An infrared eye inside a floor robot looks forward through the bumper, and this part closes the opening in front of it while letting the infrared through. The opening is 32 mm wide and 11 mm high with 3 mm corners, in a curved wall whose outside radius is 135 mm and inside radius 133 mm about a vertical axis. The part must lie flush outside, hide the electronics, and stay in place when the 1.2 kg robot runs into furniture at 0.2 m/s; 100,000 are needed a year.

The window has to pass infrared, look dark and survive knocks. Polycarbonate, dyed dark, does all three, and injection moulding gives the curved faces directly.

The front portion is about 31.8 x 10.8 mm, so it enters the opening with about 0.1 mm all round, and it ends on the same 135 mm radius as the wall. Behind it a flange reaches about 2 mm past the opening on every side and follows the wall's 133 mm inside radius. That gives some 170 mm² for adhesive. The bond matters because a knock from outside pushes the window inward, away from the wall.

The flange is 1.1 mm thick and the window itself 3.1 mm. The short sides run straight to the front, so the mould can part at the flange, where the gate mark and parting line stay hidden.

CAD program (build123d, mm):

```python
"""Eye window. Infrared window."""

from build123d import *

WALL = 2
DRAFT = 1.0
RADIUS, HEIGHT = 135, 75
EYE, EYE_Z = (32, 11), 46  # sensor window


def disc(diameter, x=0, y=0):
    with BuildSketch() as sketch, Locations((x, y)):
        Circle(diameter / 2)
    return sketch.sketch


def outline(*corners):
    """A polygon; a third number rounds that corner."""
    points = [c[:2] for c in corners]
    if sum(a[0] * b[1] - a[1] * b[0] for a, b in zip(points, points[1:] + points[:1])) < 0:
        points.reverse()
    with BuildSketch() as sketch:
        Polygon(*points, align=None)
        for x, y, radius in (c for c in corners if len(c) > 2 and c[2] > 0.1):
            fillet(sketch.vertices().sort_by_distance((x, y, 0))[0], radius)
    return sketch.sketch


def oblong(x0, x1, y0, y1, radius=0):
    return outline((x0, y0, radius), (x1, y0, radius), (x1, y1, radius), (x0, y1, radius))


def prism(sketches, start, end, angle=DRAFT, mode=Mode.ADD, plane=Plane.XY):
    """Extrudes sketches along the plane's normal from start to end, where they are narrower by the draft angle."""
    solids = []
    for face in (f for s in (sketches if isinstance(sketches, list) else [sketches]) for f in s.faces()):
        with BuildPart() as tool:
            extrude(plane.offset(start) * face, end - start, dir=plane.z_dir)
            if angle:
                sides = [f for f in tool.faces() if abs(f.normal_at().dot(plane.z_dir)) < 0.01]
                draft(sides, plane.offset(start), angle if end > start else -angle)
        solids.append(tool.part.solid())
    add(solids, mode=mode)


def pocket(sketches, start, end, angle=DRAFT, plane=Plane.XY):
    prism(sketches, start, end, angle, Mode.SUBTRACT, plane)


def holes(points, diameter, start, end, angle=0, plane=Plane.XY):
    pocket([disc(diameter, *p) for p in points], start, end, angle, plane)


ALONG_Y = Plane(origin=(0, 0, 0), x_dir=(0, 0, 1), z_dir=(0, 1, 0))  # sketches in (z, x)


def eye_plan(grow=0):
    return oblong(EYE_Z - EYE[1] / 2 - grow, EYE_Z + EYE[1] / 2 + grow, -EYE[0] / 2 - grow, EYE[0] / 2 + grow, 3 + grow)


inner = RADIUS - WALL
with BuildPart() as window:
    prism(eye_plan(-0.1), inner - 5, RADIUS + 1, 0, plane=ALONG_Y)
    prism(disc(2 * RADIUS), 0, HEIGHT, 0, Mode.INTERSECT)
    with BuildPart():
        prism(eye_plan(2), inner - 5, RADIUS + 1, 0, plane=ALONG_Y)
        prism(disc(2 * inner), 0, HEIGHT, 0, Mode.INTERSECT)
    holes([(0, 0)], 2 * (inner - 1.1), 0, HEIGHT)

result = window.part
```
